Liquid leaves a drone's spray tank at its lowest floor, through a bought quick coupling. I need the threaded port between them, 240 a year at two per machine.

Datum: the underside of the tank's floor, with z up. The tank is HDPE, 3 mm thick, with a 24 mm hole in a flat band 35.3 mm wide.

The coupling screws in from below with a G1/4 male thread 7 mm long. It seals with an O-ring under a hexagon 17 mm across flats.

Pressure is only the tank's own head, about 0.03 bar, but a user works the coupling's latch by hand at every tank change. Pesticide wets it all day. Keep what remains in the tank small.

Head pressure hardly matters here; the hand on the latch does. A port welded to the floor takes that better than a nut and seal, so I turn it from HDPE and spin-weld it.

The flange is 35 mm, as wide as the flat band allows, and 7 mm thick. That leaves nearly 11 mm of plastic around the thread and a broad face for the O-ring. The weld ring runs from the 24 mm hole out to 35 mm.

A 23.6 mm spigot centres the port in the hole. G1/4 is cut 9 mm deep, through the flange and 2 mm on, so the 7 mm nipple seats before it bottoms. The bore continues at 11.8 mm.

A spigot 6 mm high would stand 3 mm above the inner floor and hold back a shallow layer until the tank is tipped. Over a floor about 41 mm wide and 218 mm long that is some 25 ml of pesticide. The spigot therefore rises only 2.5 mm, which ends it 0.5 mm below the inner floor and still leaves room for the 9 mm of thread.

That alone does not make the remainder small. On each side of the flat band the tank's floor has a trough behind a ridge, about 151 mm² in section up to the ridge's top and 218 mm long, and the two keep some 65 ml that no port can drain. I ask the tank's designer for a gap in each ridge beside the port, 20 mm wide and about 11 mm deep, down to the trough's floor. The troughs then run out, since that floor lies about 1 mm above the band's. Until the tank's mould has these gaps, the need for a small remainder is missed.

The model, in CadQuery:

```python
"""Tank outlet."""

import cadquery as cq

OUTLET_D, OUTLET_H, OUTLET_HOLE, OUTLET_RISE = 35, 7, 24, 2.5  # the spigot ends below the tank's inner floor, at 3, so that it dams nothing
G14 = 13.16
G14_CORE = 11.8
OUTLET_THREAD = 2


def lathe(section):
    """Revolves a half section of (diameter, height) about z."""
    return cq.Workplane("XZ").polyline([(d / 2, h) for d, h in section]).close().revolve(360, (0, 0, 0), (0, 1, 0))


OUTLET_OUTSIDE = [(OUTLET_D - 2, -OUTLET_H), (OUTLET_D, 1 - OUTLET_H), (OUTLET_D, 0), (OUTLET_HOLE - 0.4, 0), (OUTLET_HOLE - 0.4, OUTLET_RISE - 0.5), (OUTLET_HOLE - 1.4, OUTLET_RISE)]

result = lathe([(G14, -OUTLET_H), *OUTLET_OUTSIDE, (G14_CORE, OUTLET_RISE), (G14_CORE, OUTLET_THREAD), (G14, OUTLET_THREAD)])
```
